To set the zero of a robot's roll axis, a sprung gauge pin drops into a notch on the turning hub. Design the bracket that holds the gauge. The gauge is a cartridge with an M6 thread, 12 mm long, pointing at the roll axis.

Take the gauge's own axis as zero and measure backwards along the wrist. The hub under the gauge is 58 mm in radius and turns. The fixed housing starts at 29 and has a flat, 59 mm from the roll axis, that runs back to 67. There are at least 14 mm of aluminium under it, which may be tapped. Screw heads on a collar begin at 70. The sprung pin pushes with a few newtons. Keep the height low, since the wrist must stay slim. We build 60 robots a year.

A straight bar is enough, because the housing's flat already lies 1 mm above the turning hub. It is laser cut from 8 mm 6061 plate, 72 mm long and 12 mm wide with 3 mm corners, then drilled, tumbled and painted.

The gauge screws into an M6 thread, 6 mm from the front end. The pin pushes the bar away from the flat, so the bar bends from its front screw, 46 mm from the gauge's axis. Even at 10 N it bends only 10 × 46³ / (3 × 70,000 × 512) = 0.009 mm, so the zero doesn't depend on the spring.

Two M4 countersunk screws, at 46 and 60 mm, fix it and keep it from swinging. Their heads lie flush, so nothing stands above the bar but the gauge. The bar ends at 66 mm, 4 mm short of the collar's screw heads.

The part in CadQuery (millimetres):

```python
"""Gauge arm."""

import cadquery as cq

CLEAR = {3: 3.4, 4: 4.5, 5: 5.5, 6: 6.6, 6.35: 7, 8: 9, 10: 11, 12: 13.5, 20: 22}
SUNK_HEAD = 2.24  # ISO 10642, in diameters
ZERO_ARM = (72, 12, 8)
ZERO_ARM_SCREWS = (46, 60)

length, width, thickness = ZERO_ARM

# it holds the roll axis's gauge over the turning hub
arm = (
    cq.Workplane("XY")
    .box(length, width, thickness, centered=(True, True, False))
    .edges("|Z")
    .fillet(3)
    .translate(((length - width) / 2, 0, 0))
    .faces(">Z")
    .workplane(origin=(0, 0, thickness))
    .hole(6)
    .faces(">Z")
    .workplane(origin=(0, 0, thickness))
    .pushPoints([(x, 0) for x in ZERO_ARM_SCREWS])
    .cskHole(CLEAR[4], SUNK_HEAD * 4, 90)
)

result = arm
```
